Below the screen window in the back of a delivery robot, the 3 mm ABS skin is flat over 252 mm and gives way when somebody leans on it. This part takes such a push, 75 N, to two upright posts. Measured from the robot's middle and from the plane of the posts' rear faces: the posts reach from 145 to 185 mm on either side, and the skin's inner face lies 39 mm behind that plane, curving forward beyond the flat on a radius of 92 mm. A monitor's lower edge is 7 mm above the middle of the part's height. Cooling air must rise between skin and posts. The skin slides on from behind with the part already on it. 300 are needed a year.

The rib acts as a beam between the posts, so it stands on edge, with its depth in the direction of the push. I cut it from 9.53 mm ABS sheet and cement it to the skin. Half its thickness is 4.8 mm, which leaves 2 mm under the monitor.

The beam is 25 mm deep over the flat. Across the 290 mm between the posts, 75 N in the middle gives 5.4 N m on 993 mm³, or 5.5 MPa, and bends it about 1.4 mm. Strength is ample; the depth is there for stiffness.

Two feet, 20 mm wide, reach forward to the posts and only rest on them, so the skin can slide off again. Between the feet a passage 14 mm deep stays open for the air. The outer ends slope forward to stay clear of the curving skin, by up to 5 mm; the cement holds over the flat only.

The part in build123d (millimetres):

```python
"""Back rib. Bonded under the display's window, it bridges the rear posts; the cooling air passes between its feet.

x and y start from the robot's middle, with +y forward, so the posts' rear faces lie at y = -220; z starts from the middle of the rib's thickness."""

import math
from build123d import *

WALL = 3  # formed ABS
FLAT_Y = -262
FLAT_W = 252
POST = (40, 20)
REAR_POST = (165, -210)
BACK_RIB_W = 25
RIB_T = LINK_T = 9.53


def rounded(corners):
    """A face from corners (x, y) or (x, y, radius)."""
    points, turns = [Vector(tuple(c)[:2]) for c in corners], []
    for a, b, c, corner in zip(points[-1:] + points, points, points[1:] + points, corners):
        radius = corner[2] if isinstance(corner, tuple) and len(corner) > 2 else 0
        u, v = (a - b).normalized(), (c - b).normalized()
        half = math.radians(u.get_angle(v)) / 2
        turns.append([b + u * (radius / math.tan(half)), b + (u + v).normalized() * (radius / math.sin(half) - radius), b + v * (radius / math.tan(half))] if radius else [b])
    edges = []
    for turn, following in zip(turns, turns[1:] + turns):
        edges += [Edge.make_three_point_arc(*turn)] if len(turn) > 1 else []
        edges += [Edge.make_line(turn[-1], following[0])] if (turn[-1] - following[0]).length > 1e-6 else []
    face = Face(Wire(edges))
    return face if face.normal_at().Z > 0 else rounded(corners[::-1])


skin, post = FLAT_Y + WALL + 0.1, REAR_POST[1] - POST[1] / 2
half = [(FLAT_W / 2, skin), (REAR_POST[0], skin + BACK_RIB_W / 2), (REAR_POST[0], post), (REAR_POST[0] - POST[0] / 2, post), (FLAT_W / 2, skin + BACK_RIB_W, 10)]
with BuildPart() as rib:
    extrude(rounded(half + [(-c[0], *c[1:]) for c in half[::-1]]), RIB_T / 2, both=True)

result = rib.part
```
